This is the front half of a clockwork robot's body, 100,000 a year. It should look like machinery. Sizes are in mm, out from the middle, forward from the seam and up from the floor.
- Rear half: meets it at the seam; 2.2 x 8 screws come from behind at 34.2 out, 47.3 up and 26.4 out, 107 up, both sides. Round them, spigots 1.5 long reach forward and set the halves to each other: Ø7.7 at the lower screws, Ø6.7 at the upper, all bored Ø4.7.
- Motor: two walls, outer faces 8.8 out, front edges 19.5 forward, notched 1.5 x 1.5 at 47 and 79.3 up. Hold it still, also when a child leans on one leg: 110 N, which comes up into the motor 14.7 out and 7.9 forward.
- Shafts on the seam: Ø6 at 85 up, both sides; Ø7.4 at 58 up, left, with a Ø10.4 flange inside the wall that holds it against a pull of 90 N.
- Neck: 35.6 wide, 12 forward, flanged below the body's top at 109.2.
- Legs: 8.8 to 22.9 out, 17 forward, swinging 1 more; the body ends 33 up.
- Spark window: Ø19.7 spigot, 92.2 up, pulled with 90 N.
- Labels: 11.8 square, 16.8 out, 62.2 up.
- Drop: 850 mm.

ABS takes knocks and fine relief, and injection moulding gives the chest, ribs and bosses in one shot. The shell is open at the seam and everything draws forward, so the shaft holes are half-rounds in its edge and need no slides. Walls are 1.2 mm with about 1° of draft. The hollow goes out into the rim round the bottom, to leave 1.2 mm there too. A solid rim would be 2.4 mm thick in front and 3 mm at the sides, and would sink and slow the moulding.

The flange of the Ø7.4 shaft cannot pass its Ø8 hole. To tear out, it would have to shear π × 10.4 × 1.2 = 39 mm² of the two halves' wall, which 90 N loads to 2.3 MPa.

Two ribs, at 47 and 79.3 mm up, reach back to the motor. Their tips enter the notches, which sets its height, and a tongue between its two walls sets it sideways.

Flat ribs would be too weak for a child who leans on one leg. The front ribs take about 76 of the 110 N, 38 N each, 4.5 mm from the chest wall. On the half of a flat rib beside that leg this would give 38 × 4.5 × 6 / (9 × 1.24²) = 74 MPa, and ABS yields near 40. So each rib has an upright web on top in line with each motor wall, 1 mm thick, 5 mm high and ending 19.8 mm forward, just clear of the motor. Half a rib and its web have a second moment of area of 45 mm⁴ and reach 4.7 mm from their neutral axis, so the root bears 38 × 4.5 × 4.7 / 45 = 18 MPa.

Each screw bites in a slim boss inside a round barrel. A ring-shaped pocket between them leaves the barrel wall 1 mm thick, which avoids a heavy lump that would sink. The barrels show outside as domed knobs. Their caps are Ø4.6, no wider than the boss, and 2 mm high, which leaves 1.2 mm over the pocket. Caps of Ø7.2, 3.6 mm high, would be solid up to 4 mm from the pocket's floor to the skin, and might sink. The screw's hole ends 7.3 mm from the seam, to keep 6.5 + 2 - 7.3 = 1.2 mm over it too; the screw's tip reaches only 6.8 mm.

The window sits in a Ø19.8 hole with a collar round it. Cement on the spigot covers π × 19.7 × 1.2 = 74 mm², so 90 N gives 1.2 MPa. Louvres, grooves and mock bolts make the machinery. The dimpled panel and the label seats are hollow behind.

CAD program (CadQuery, mm):

```python
"""Front shell."""

import math
import cadquery as cq

wall = 1.2
draft = 1
shut_draft = 3  # edges of openings, where steel shuts on steel
play = 0.15  # a side, on moulded journals
front_depth = 24.5
front_flank = 5  # how the sides of the hips fall away from the seam
torso_bottom, torso_top = 33.2, 109.2
chest_half, waist_z = 22.7, 74.3
torso_front_view = [(34, torso_bottom), (34, 70.8), (chest_half, waist_z), (chest_half, torso_top, 2.2)]
hip_front_view = [(29.1, 28), (31.2, 55.5, 30), (29.6, 76), (29.6, 120)]
front_flat_half, corner_slope, corner_blend = 23, 0.6, 5
ledge_z, ledge, slope_z, slope_top_y = 90.7, 1, 94.5, -13.3
rim_top, rim_proud, rim_half = 38.6, 1.2, 31.5
shoulder_z, shoulder_pad_x, shoulder_pad_top = 85, 24.7, 104
shoulder_pad_side_view = [(1, 66), (-16.5, 66), (-16.5, 95), (-6, 109), (1, 109)]
shoulder_journal_d = 6
leg_opening = (8.3, 23.4, 19)  # inner and outer x, reach
knobs = [(34.2, 47.3, 5), (26.4, 107, 4.5)]  # x, z and radius of the barrels that hide the screws
knob_front, knob_cap_r, knob_cap_height = 6.5, 2.3, 2  # the caps are no wider than the screws' bosses
screw_length = 8
screw_pilot = 1.8
screw_boss_d = 4.6
knob_wall = 1
cradle_z, cradle_t = (47, 79.3), 1.2  # ribs that hold the motor
cradle_web_t, cradle_web_height, cradle_web_gap = 1, 5, 0.3  # upright webs on the ribs, just clear of the motor
dome_z = 92.2
dome_hole = 19.8
collar_d, collar_proud = 24.6, 0.2
groove_x, groove_w, groove_depth, groove_length = (9.6, 15.8), 2.6, 0.6, 14
bolt_x, bolt_z, bolt_af, bolt_pad, bolt_pad_proud, bolt_proud = 18.7, 86.2, 7.3, 9, 1.3, 1.2
panel_half, panel_z, panel_proud = 9.2, (70.2, 78.8), 3
dimple_d, dimple_pitch, dimple_z, dimple_depth = 3.8, 5.3, 74.9, 1.1
seat_x, seat_z, seat_size, seat_proud = 16.8, 62.2, 12.4, 1.3
louvre_x, louvre_z, louvre_w, louvre_h, louvre_pitch, louvre_count, louvre_proud = 15.5, 47.4, 14.2, 1.8, 2.85, 5, 1.3
stud_x, stud_z, stud_r, stud_y = 23.2, 75.2, 1.2, -19.5
latch_x, latch_z, latch_y = 24.2, (78.2, 81.2), -20  # mock latches on the flanks of the chest
stay_x, stay_y, stay_top, stay_foot_r = (29, 31.2), -12, 52, 1
neck_half = 17.8
neck_depth = 12
neck_corner = 5
key_z = 58
key_x = 27
key_stem_d = 7.4
lead_in = 0.4
plate_in = 7.6
plate_t = 1.2
plate_y = -19.5
notch_depth = 1.5


def tan(angle):
    return math.tan(math.radians(angle))


arbor_at = (0, key_z)


def facing(y):
    """The sketch plane (x, z) at y; it extrudes toward the front."""
    return cq.Plane((0, y, 0), (1, 0, 0), (0, -1, 0))


def beside(x):
    """The sketch plane (y, z) at x; it extrudes toward the robot's left."""
    return cq.Plane((x, 0, 0), (0, 1, 0), (1, 0, 0))


def level(z):
    return cq.Plane((0, 0, z), (1, 0, 0), (0, 0, 1))


def both_sides(corners):
    return corners + [(-u, *rest) for u, *rest in reversed(corners) if u]


def oblong(u0, u1, v0, v1, radius=0):
    return [(u0, v0, radius), (u1, v0, radius), (u1, v1, radius), (u0, v1, radius)]


def outline(plane, corners, inset=0):
    """A sketch of straight lines with rounded corners, moved inward by inset."""
    points = [cq.Vector(*c[:2]) for c in corners]
    if sum(a.cross(b).z for a, b in zip(points, points[1:] + points[:1])) < 0:
        return outline(plane, corners[::-1], inset)
    turns = []
    for k, corner in enumerate(corners):
        come = (points[k] - points[k - 1]).normalized()
        go = (points[(k + 1) % len(points)] - points[k]).normalized()
        turn = math.atan2(come.cross(go).z, come.dot(go))
        inward = cq.Vector(0, 0, 1).cross(come + go).normalized()
        at = points[k] + inward * (inset / math.cos(turn / 2))
        radius = max(corner[2] - math.copysign(1, turn) * inset, 0) if len(corner) > 2 and corner[2] else 0
        reach = radius * abs(math.tan(turn / 2))
        middle = at + inward * math.copysign(radius / math.cos(turn / 2) - radius, turn)
        turns.append((at - come * reach, middle, at + go * reach))
    sketch = cq.Workplane(plane).moveTo(turns[0][0].x, turns[0][0].y)
    for k, (start, middle, end) in enumerate(turns):
        if k:
            sketch = sketch.lineTo(start.x, start.y)
        if (end - start).Length > 1e-6:
            sketch = sketch.threePointArc((middle.x, middle.y), (end.x, end.y))
    return sketch.close()


def disc(plane, at, d):
    return cq.Workplane(plane).moveTo(*at).circle(d / 2)


def loft(*sketches):
    """A ruled loft."""
    return cq.Workplane(obj=cq.Solid.makeLoft([sketch.val() for sketch in sketches], True))


def drafted(y, corners, depth, angle=draft, inset=0):
    """A drafted extrusion from y toward the front."""
    return loft(outline(facing(y), corners, inset), outline(facing(y - depth), corners, inset + abs(depth) * tan(angle)))


def cone(y, at, d, depth, angle=draft):
    """A drafted pin or hole from y toward the front."""
    return loft(disc(facing(y), at, d), disc(facing(y - depth), at, d - 2 * abs(depth) * tan(angle)))


def torso_plan(proud=0, blend=0):
    return both_sides([
        (front_flat_half, -front_depth - proud, blend),
        (40, (40 - front_flat_half) * corner_slope - front_depth - proud),
        (40, 5),
    ])


def torso_form(inset=0):
    """One half of the torso as a solid; with an inset, the room in it."""
    depth = front_depth
    slope = (slope_top_y + depth - ledge) / (torso_top - slope_z)
    side_view = [
        (5, 25),
        (-depth, 25),
        (-depth, ledge_z),
        (ledge - depth, ledge_z),
        (ledge - depth, slope_z, 2),
        (ledge - depth + slope * (116 - slope_z), 116),
        (5, 116),
    ]
    pad_side_view = [(y + 5 * (y > 0), z) for y, z in shoulder_pad_side_view]
    pad = drafted(0, oblong(-shoulder_pad_x, shoulder_pad_x, 68, shoulder_pad_top), 20, inset=inset).intersect(
        outline(beside(0), pad_side_view, inset).extrude(40, both=True)
    )
    # collar round the dome, and its ramp up to the neck
    collar_y = inset - depth - collar_proud
    collar = cone(collar_y, (0, dome_z), collar_d - 2 * inset, collar_y + 13, -draft)
    ramp = loft(
        disc(facing(-21 + inset), (0, dome_z + 3), 17.6 - 2 * inset),
        disc(facing(-12.4 + inset), (0, torso_top - 6.6), 12 - 2 * inset),
    )
    return (
        drafted(0, both_sides(torso_front_view), depth + 2, inset=inset)
        .intersect(drafted(0, both_sides(hip_front_view), depth + 2, front_flank, inset))
        .intersect(outline(beside(0), side_view, inset).extrude(40, both=True))
        .intersect(outline(level(0), torso_plan(blend=corner_blend), inset).extrude(120))
        .union(pad)
        .union(collar)
        .union(ramp)
    )


def knob_places():
    return [(side * x, z, r) for x, z, r in knobs for side in (1, -1)]


def torso_openings():
    """The notches in the seam: neck, legs, shoulders and key."""
    inner, outer, reach = leg_opening
    lean = reach * tan(shut_draft)
    neck_x, neck_y = neck_half + play, neck_depth + play
    neck = both_sides([(neck_x, -neck_y, neck_corner), (neck_x + neck_y * tan(shut_draft), 0), (neck_x, 1)])
    openings = outline(level(torso_top - 3), neck).extrude(50)
    for side in (1, -1):
        leg = [(side * (inner - lean), 0), (side * inner, -reach, 0.5), (side * outer, -reach, 0.5), (side * (outer + lean), 0)]
        openings = openings.union(outline(level(0), leg).extrude(torso_bottom + 3))
        shoulder = disc(beside(side * (chest_half - 1)), (0, shoulder_z), shoulder_journal_d + 2 * play)
        openings = openings.union(shoulder.extrude(side * 50))
    return openings.union(disc(beside(key_x), arbor_at, key_stem_d + 0.6).extrude(50))


def rim_form(inset=0):
    """The rim round the bottom as a solid; with an inset, the room in it."""
    flanks = both_sides([(rim_half - 40 * tan(front_flank), -40), (rim_half + 5 * tan(front_flank), 5)])
    return (
        drafted(0, oblong(-40, 40, torso_bottom - 0.2, rim_top), front_depth + 3, inset=inset)
        .intersect(outline(level(0), flanks, inset).extrude(60))
        .intersect(outline(level(0), torso_plan(rim_proud), inset).extrude(60))
    )


def torso_half():
    """Wall, rim, the barrels of the screws, and the ribs that cradle the motor."""
    depth = front_depth
    plate_edge = -plate_y
    half = torso_form().union(rim_form())
    for x, z, r in knob_places():
        half = half.union(cone(0, (x, z), 2 * r, knob_front, 2))
        bridge = oblong(x, x - math.copysign(r + 2, x), z - r + 1, z + r - 3 * (z > shoulder_z) - 1)
        half = half.union(drafted(0, bridge, knob_front - 1, 2))
    half = half.cut(torso_form(wall)).cut(rim_form(wall)).cut(torso_openings())
    seat_y, fin_half = notch_depth - plate_edge - 0.1, plate_in - play
    rib = both_sides([
        (plate_in + plate_t + 0.3, wall / 2 - depth),
        (plate_in + plate_t + 0.1, seat_y),
        (fin_half, seat_y),
        (fin_half - 0.1, seat_y + notch_depth - lead_in - 0.2),
        (fin_half - lead_in - 0.3, seat_y + notch_depth),
    ])
    for z in cradle_z:
        rib_section = oblong(-10, 10, z - cradle_t / 2 + 0.05, z + cradle_t / 2 - 0.05)
        cradle = outline(level(z), rib).extrude(cradle_t, both=True).intersect(
            drafted(seat_y + notch_depth, rib_section, depth + seat_y + notch_depth, -0.6)
        )
        half = half.union(cradle)
        # upright webs in line with the motor's walls
        web_end = plate_edge + cradle_web_gap
        for x in (plate_in + plate_t / 2, -plate_in - plate_t / 2):
            web = oblong(x - cradle_web_t / 2, x + cradle_web_t / 2, z, z + cradle_t / 2 + cradle_web_height)
            half = half.union(drafted(-web_end, web, depth - wall / 2 - web_end, -0.6))
    return half


skin = -front_depth + 0.4
inside = -front_depth + wall + 0.2
slope_run = cq.Vector(0, slope_top_y + front_depth - ledge, torso_top - slope_z).normalized()
slope = cq.Plane((0, ledge - front_depth, slope_z), (1, 0, 0), cq.Vector(1, 0, 0).cross(slope_run))

shell = torso_half()

# knobs: domed caps, and a stay with a ball foot from each hip knob down to the rim
for x, z, r in knob_places():
    cap = cq.Workplane(facing(knob_cap_r - knob_cap_height - knob_front)).pushPoints([(x, z)]).sphere(knob_cap_r, angle1=0)
    shell = shell.union(cap)
for side in (1, -1):
    shell = shell.union(drafted(0, oblong(side * stay_x[0], side * stay_x[1], rim_top - 1, stay_top, 0.6), -stay_y))
    foot_at = (side * (stay_x[1] - stay_foot_r - 0.3), rim_top + stay_foot_r - 0.3)
    shell = shell.union(
        cq.Workplane(facing(stay_y + stay_foot_r / 2)).pushPoints([foot_at]).sphere(stay_foot_r, angle1=0)
    )
    shell = shell.union(drafted(-15, oblong(side * (chest_half - 1), side * latch_x, *latch_z, 0.4), -15 - latch_y))
    shell = shell.union(cone(-16, (side * stud_x, stud_z), 2 * stud_r, -16 - stud_y))

# the hollows in the front barrels, round the bosses of the screws
for x, z, r in knob_places():
    hollow = cone(0, (x, z), 2 * (r - knob_wall), knob_front - wall)
    boss = cone(0, (x, z), screw_boss_d - 0.2, knob_front, -draft)
    shell = shell.cut(hollow.cut(boss))
    shell = shell.cut(cone(0, (x, z), screw_pilot + 0.05, screw_length - 0.7, 0.6))

# grooves down the slope of the chest
collar_room = disc(facing(0), (0, dome_z), collar_d + 0.6).extrude(30)
groove_flare = 2 * (2 * groove_depth) * tan(5)
for x in groove_x:
    for side in (1, -1):
        groove_at = (side * x, groove_length / 2 - 1)
        groove = loft(
            cq.Workplane(slope).workplane(offset=-groove_depth).center(*groove_at)
            .slot2D(groove_length + 2, groove_w, 90),
            cq.Workplane(slope).workplane(offset=groove_depth).center(*groove_at)
            .slot2D(groove_length + 2 + groove_flare, groove_w + groove_flare, 90),
        )
        shell = shell.cut(groove.cut(collar_room))

bolt_r = bolt_af / 2 / math.cos(math.pi / 6)
for side in (1, -1):
    # the outer groove runs on down to the ledge
    runnel = oblong(side * groove_x[1] - groove_w / 2, side * groove_x[1] + groove_w / 2, ledge_z + 0.3, slope_z + 1.5)
    shell = shell.cut(drafted(ledge - front_depth + groove_depth - 0.1, runnel, groove_depth + 0.2, -5))
    # mock bolts on pads that wrap round the corner
    pad_flank = oblong(
        side * (chest_half - 1.2),
        side * (bolt_x + bolt_pad / 2 + 0.2),
        bolt_z - bolt_pad / 2 - 0.2,
        bolt_z + bolt_pad / 2 + 0.2,
    )
    shell = shell.union(drafted(-15, pad_flank, front_depth - 15 + bolt_pad_proud))
    pad_front = oblong(side * (bolt_x - bolt_pad / 2), side * (chest_half - 0.5), bolt_z - bolt_pad / 2, bolt_z + bolt_pad / 2)
    shell = shell.union(outline(facing(skin), pad_front).extrude(bolt_pad_proud + 0.4))
    bolt = [
        (side * bolt_x + bolt_r * math.sin(k * math.pi / 3), bolt_z + bolt_r * math.cos(k * math.pi / 3))
        for k in range(6)
    ]
    shell = shell.union(drafted(-front_depth - bolt_pad_proud, bolt, bolt_proud, shut_draft))
    shell = shell.cut(cone(inside, (side * (bolt_x - 0.8), bolt_z), 5.4, 2.2, 5))
    # label seats
    seat = oblong(
        side * seat_x - seat_size / 2, side * seat_x + seat_size / 2, seat_z - seat_size / 2, seat_z + seat_size / 2, 1.8
    )
    shell = shell.union(drafted(skin, seat, seat_proud + 0.4, 5))
    shell = shell.cut(drafted(inside, seat, seat_proud, 5, wall))

# louvres
for x in (louvre_x, -louvre_x):
    for k in range(louvre_count):
        z = louvre_z + (k - (louvre_count - 1) / 2) * louvre_pitch
        louvre = oblong(x - louvre_w / 2, x + louvre_w / 2, z - louvre_h / 2, z + louvre_h / 2)
        shell = shell.union(drafted(skin, louvre, louvre_proud + 0.4, shut_draft))

# panel with three dimples
panel = both_sides([(panel_half, panel_z[0], 0.8), (panel_half, panel_z[1], 3.2)])
shell = shell.union(drafted(skin, panel, panel_proud + 0.4, 8))
dimple_r = (dimple_d**2 / 4 + dimple_depth**2) / (2 * dimple_depth)
dimples = cq.Workplane().pushPoints(
    [(k * dimple_pitch, -front_depth - panel_proud + dimple_depth - dimple_r, dimple_z) for k in (-1, 0, 1)]
)
panel_room = drafted(inside, panel, panel_proud + 0.2, 8, wall).cut(dimples.sphere(dimple_r + wall - 0.3, combine=False))
shell = shell.cut(panel_room).cut(dimples.sphere(dimple_r, combine=False))
shell = shell.cut(disc(facing(-front_depth + 2), (0, dome_z), dome_hole).extrude(4))

result = shell
```
